- Stacks of 120 mm discs stand on this plate, round a robot column. Datum: column axis, polar.
- Stations: radius 142, at -103, -52, -1 and 50 degrees.
- Rods and plugs, 13 mm, screwed to a lower plate, pass through and are steadied here: five at radius 99.5, from -128.5 degrees in 51 degree steps; two per station, 50.2 further out and 45.1 to each side; one at the first station's centre. The five plugs have heads 20 mm across and 2 mm thick, which lie on this plate; three of them carry the first station's discs.
- Spacers, 34 mm high, M4: radius 142 at -128.5 and 75.5 degrees; radius 188 at -77.5, -26.5 and 24.5.
- Screws that hold the lower plate: radius 178 at -85, -11 and 32 degrees, reached from above.
- A gripper nose, up to 14.5 mm across, dips 12 mm below the plate's top at the last three stations.
- The turning column foot has radius 58. At the last disc, a sensor tab on the arm hangs 23 mm below the plate's top, inside the band, and reaches out to radius 61. An open tray's corner comes to radius 91 at -144 degrees.
- 39 N a stack; 66 N from a stalled gripper. 150 yearly.

Discs must lie flat and slide without being scratched, and the plate is in full view. I use smooth 3 mm aluminium sheet, laser-cut. Five spacers under it carry the two stacks of blanks and a further one, 118 N, with short spans.

The outline is a band of 79 mm radius round the stations. That leaves 4.9 mm of metal outside the outer rod holes. Inside it is cut to radius 74, 16 mm clear of the turning foot and 13 mm clear of the arm's sensor tab, and the two inner corners are rounded to 20 mm. The tray's corner stays about 16 mm away.

Rod holes are 13.3 mm: close enough to steady a tall rod, loose enough to let all fourteen rods and plugs down through them. These go in after the plate is screwed on, because the plugs' 20 mm heads don't pass the holes.

Each of the last three stations has a 20 mm hole, so the nose can reach the last disc. The spacers' screws are countersunk, because two of them reach under the edge of a disc. Three 8 mm holes let a driver through to the screws below.

The model, in build123d:

```python
"""Upper plate."""

import math
from build123d import *

UP = (0, 0, 1)
DOWN = (0, 0, -1)
BELOW = (Align.CENTER, Align.CENTER, Align.MAX)
PLATE_T = 3
CLEAR = {2: 2.4, 2.5: 2.9, 3: 3.4, 4: 4.5, 5: 5.5}  # ISO 273 clearance holes
SINK_D = 9  # countersink for ISO 10642 M4
REACH = 142
STATION_PITCH = 51
STATIONS = [-103 + STATION_PITCH * k for k in range(4)]  # spindle, first bin, second bin, spare
PLATFORM_R, PLATFORM_HOLLOW, PLATFORM_CORNER = 79, 74, 20
SPACER_R = 188
BIN_ROD_D = 13
INNER_ROD_R, OUTER_ROD = 99.5, (REACH + 50.2, 45.1)  # they leave a circle of 122 free
PLATFORM_BOLT_R, PLATFORM_BOLT_ANGLES = 178, (-85, -11, 32)


def polar(r, angle, z=0):
    return Vector(r * math.cos(math.radians(angle)), r * math.sin(math.radians(angle)), z)


def level(z, points):
    return [(x, y, z) for x, y, *_ in points]


def seats(way, points, frame=Location()):
    """Places on a face that looks that way."""
    return [frame * Location(Plane(Vector(point), z_dir=way)) for point in points]


def bore(d, depth, way, points, mouth=0):
    """Holes into a face that looks that way; mouth is the diameter of a 90 degree countersink."""
    with Locations(*seats(way, points)):
        Cylinder(d / 2, depth, align=BELOW, mode=Mode.SUBTRACT)
        if mouth:
            Cone(d / 2, mouth / 2, (mouth - d) / 2, align=BELOW, mode=Mode.SUBTRACT)


INNER_POSTS = [polar(INNER_ROD_R, STATIONS[0] + STATION_PITCH * (k - 0.5)) for k in range(5)]
OUTER_POSTS = [Vector(OUTER_ROD[0], side * OUTER_ROD[1]).rotate(Axis.Z, angle) for angle in STATIONS for side in (-1, 1)]
BIN_RODS = INNER_POSTS[1:4] + OUTER_POSTS[2:7]
PLUGS = [INNER_POSTS[0], *OUTER_POSTS[:2], OUTER_POSTS[7], INNER_POSTS[4]]
SPINDLE = polar(REACH, STATIONS[0])
SPACERS = [polar(REACH if k in (0, 4) else SPACER_R, STATIONS[0] + STATION_PITCH * (k - 0.5)) for k in range(5)]
PLATFORM_BOLTS = [polar(PLATFORM_BOLT_R, angle) for angle in PLATFORM_BOLT_ANGLES]


def platform_plan():
    with BuildSketch() as plan:
        for first, second in zip(STATIONS, STATIONS[1:]):
            SlotCenterPoint((polar(REACH, first) + polar(REACH, second)) / 2, polar(REACH, first), 2 * PLATFORM_R)
        Circle(PLATFORM_HOLLOW, mode=Mode.SUBTRACT)
        offset(amount=-PLATFORM_CORNER)
        offset(amount=PLATFORM_CORNER)  # rounds the two corners beside the column
    return plan.sketch


with BuildPart() as plate:
    extrude(platform_plan(), amount=PLATE_T, dir=UP)
    bore(BIN_ROD_D + 0.3, PLATE_T, DOWN, BIN_RODS + PLUGS + [SPINDLE])
    bore(CLEAR[4], PLATE_T, UP, level(PLATE_T, SPACERS), SINK_D)
    bore(8, PLATE_T, DOWN, PLATFORM_BOLTS)  # the driver's way to the platform's screws
    bore(20, PLATE_T, DOWN, [polar(REACH, angle) for angle in STATIONS[1:]])  # the nose dips in under the last disc

result = plate.part
```
